Between a conveyor's sheet-metal bed and its welded side beams there is a gap, nominally 1.5 mm on each side, which varies from one frame to the next and has to be filled where the bolts pull. At each place two M6 bolts cross the gap, 30 mm apart and 28 mm below the sliding surface. Bed and bolts are already in place when the fitter sees how wide the gap is, and it can be reached only from above. Nothing may stand above the sliding surface or drop out later. Six places a cell, 600 a year.

Ordinary washers would mean taking the bolts out again. This piece drops in from above, so its two 6.6 mm slots, 30 mm apart, are open at the bottom. Their round ends land on the bolts, and the piece hangs there even before the nuts are tight.

It is 50 × 24 mm. Above the slots 8.7 mm of metal holds the legs together, and the top edge stays 16 mm below the sliding surface. One shim covers both bolts, so the pair is packed equally.

The nominal thickness is 1.5 mm. The same outline is cut from thinner and thicker sheet, and the fitter picks what suits. Laser-cut 304 needs no tool for any of them. Tumbling takes off the burrs, which would otherwise add to the thickness and cut fingers.

CAD program (CadQuery, mm):

```python
"""Bed shim. It drops over a pair of bed bolts, and hangs on them."""

import cadquery as cq

CLEAR = {3: 3.4, 4: 4.5, 5: 5.5, 6: 6.6, 8: 9.0, 10: 11.0, 12: 13.5}
BED_BOLT_PAIR = (-15, 15)
BED_SHIM = (50, 24)
BED_SHIM_T = 1.5

shim = (
    cq.Workplane("XY")
    .box(*BED_SHIM, BED_SHIM_T, centered=(True, True, False))
    .edges("|Z")
    .fillet(2)
)

slots = (
    cq.Workplane("XY")
    .pushPoints([(x, -BED_SHIM[1] / 2) for x in BED_BOLT_PAIR])
    .slot2D(BED_SHIM[1] + CLEAR[6], CLEAR[6], 90)
    .extrude(BED_SHIM_T)
)

result = shim.cut(slots)
```
